Inside a power rectifier, a small conductor must link the top of each diode chip to the copper pad next to it. The chip is 11 x 11 mm and 0.3 mm thick, soldered to copper that ends 6 mm from the chip's centre. The target pad starts 7 mm from that centre, level with the chip's underside, and is 5 mm long in that direction. Up to 1600 V stands between the chip's top and the copper around its rim, under silicone gel.

It carries 101 A RMS and must survive a 1500 A half-sine surge of 10 ms. Another conductor stands 5 mm to one side of the centreline, and a bar can pass over the chip, 4.5 mm above the pad's level. Both ends are soldered. With six in each module, that makes 300,000 a year.

Soft copper conducts well and solders bare, so the clip needs no plating. I make it 8 mm wide and 0.5 mm thick. That is 4 mm² of section, which the surge warms by only about 4 K, and it leaves 1 mm to the conductor at the side.

The flat head covers about 8 x 6.6 mm of the chip, inside its edge all round. The strip then climbs at 45 degrees and crosses the rim 1.2 mm above the chip's top face, so the voltage there has gel to stand across. It comes down to a flat foot that ends 11.5 mm from the chip's centre, 0.5 mm short of the pad's far edge. The highest point is 2 mm above the pad, well under the bar.

Bends have a 0.6 mm inside radius, just over the thickness, and the tips are rounded by 1 mm. At 300,000 a year a progressive die forms the whole clip from thin strip.

The model, in FreeCAD:

```python
"""Anode clip. Arches from an anode over the chip's rim to the next pad."""

import math

import FreeCAD as App
import Part
from FreeCAD import Vector

chip_t = 0.3
clip_w, clip_t, clip_r, tip_r = 8, 0.5, 0.6, 1
clip_head, clip_rise, clip_span, clip_l = 7, 1.2, 1.7, 15.5
clip_heel, clip_top = clip_head - clip_w / 2, chip_t + clip_rise + clip_t / 2
clip_path = [(-clip_w / 2, chip_t + clip_t / 2), (clip_heel, chip_t + clip_t / 2),
             (clip_heel + clip_rise, clip_top), (clip_heel + clip_rise + clip_span, clip_top),
             (clip_heel + 2 * clip_rise + clip_span + chip_t, clip_t / 2), (clip_l - clip_w / 2, clip_t / 2)]


def bent_side(points, radius, shift):
    """Edges that run beside a middle line with rounded bends, shifted across it."""
    across = Vector(1, 0, 0)
    edges = []
    start = points[0] + across.cross((points[1] - points[0]).normalize()) * shift
    for before, corner, after in zip(points, points[1:], points[2:]):
        d1 = (corner - before).normalize()
        d2 = (after - corner).normalize()
        half = d1.getAngle(d2) / 2
        reach = radius * math.tan(half)
        inward = (d2 - d1).normalize() * (radius / math.cos(half) - radius)
        first = corner - d1 * reach + across.cross(d1) * shift
        middle = corner + inward + across.cross((d1 + d2).normalize()) * shift
        last = corner + d2 * reach + across.cross(d2) * shift
        edges.append(Part.LineSegment(start, first).toShape())
        edges.append(Part.Arc(first, middle, last).toShape())
        start = last
    end = points[-1] + across.cross((points[-1] - points[-2]).normalize()) * shift
    edges.append(Part.LineSegment(start, end).toShape())
    return edges


def bent_strip(path, width, thickness, radius):
    """A strip bent along a middle line in the YZ plane."""
    points = [Vector(-width / 2, y, z) for y, z in path]
    upper = bent_side(points, radius + thickness / 2, thickness / 2)
    lower = bent_side(points, radius + thickness / 2, -thickness / 2)
    head, tail = [Part.LineSegment(upper[i].Vertexes[i].Point, lower[i].Vertexes[i].Point).toShape()
                  for i in (0, -1)]
    outline = Part.Wire(upper + [tail] + lower[::-1] + [head])
    return Part.Face(outline).extrude(Vector(width, 0, 0))


clip = bent_strip(clip_path, clip_w, clip_t, clip_r)
corners = [e for e in clip.Edges if abs(e.tangentAt(e.FirstParameter).z) > 0.999]
clip = clip.makeFillet(tip_r, corners)

result = clip
Part.show(result)
```
